Design the piece that closes a pivot on a lab jack and holds its spring down.

The pivot is a steel pin that ends in a nose 7 mm across. Around the nose lies a disc spring, 14 mm outside and 7.2 mm inside, with its inner edge toward you. It stands 0.9 mm high when free. The nose ends 0.7 mm above the spring's seat, and your part must press the spring down to that height, where it pushes back with 210 N. An M5 button-head screw, head 9.5 mm across, goes into the pin through your part.

The link under the spring is 18 mm wide and turns through 46 degrees, while the pin stands still. Your part and the screw's head together may stand 6 mm beyond the nose. It is the most visible joint on the product. Yearly need: 800.

The nose already sets the spring's height, so what remains is a flat, stiff disc that seats on it. I turn it from C45 bar, 15 mm across, which covers the 14 mm spring and stays inside the 18 mm link.

The spring's inner edge presses at about 7.2 mm diameter, right under the 9.5 mm screw head. The 210 N therefore hardly bends the disc, and 2 mm is thick enough. With the 2.75 mm screw head it stands 4.75 mm beyond the nose, inside the 6 mm allowed.

The hole is 5.5 mm, plain clearance for M5. The underside is flat, without a step, because the nose centres the spring. The outer edge has a 0.5 mm chamfer, since hands pass here. Tumbling and blackening finish it.

The part in build123d (millimetres):

```python
"""Pivot cap."""

from build123d import *

CLEAR = {3: 3.4, 4: 4.5, 5: 5.5, 6: 6.6}
EDGE = 0.5
CAP_D = 15
CAP_T = 2
CENTRE = [(0, 0)]


def top(z):
    return Plane.XY.offset(z)


def holes(face, points, d, depth=None):
    with Locations(face), Locations(*points):
        Hole(d / 2, depth)


def turned(outline):
    """Revolves an outline of (diameter, z) about z."""
    with BuildSketch(Plane.XZ, mode=Mode.PRIVATE) as section:
        Polygon((0, outline[0][1]), *[(d / 2, z) for d, z in outline], (0, outline[-1][1]), align=None)
    revolve(section.sketch, Axis.Z)


def land(d, z0, z1, start=0.0, end=0.0):
    """One diameter of a turned outline, with a chamfer at either end."""
    return ([(d - 2 * start, z0)] if start else []) + [(d, z0 + start), (d, z1 - end)] + ([(d - 2 * end, z1)] if end else [])


with BuildPart() as part:
    turned(land(CAP_D, 0, CAP_T, end=EDGE))
    holes(top(CAP_T), CENTRE, CLEAR[5])

result = part.part
```
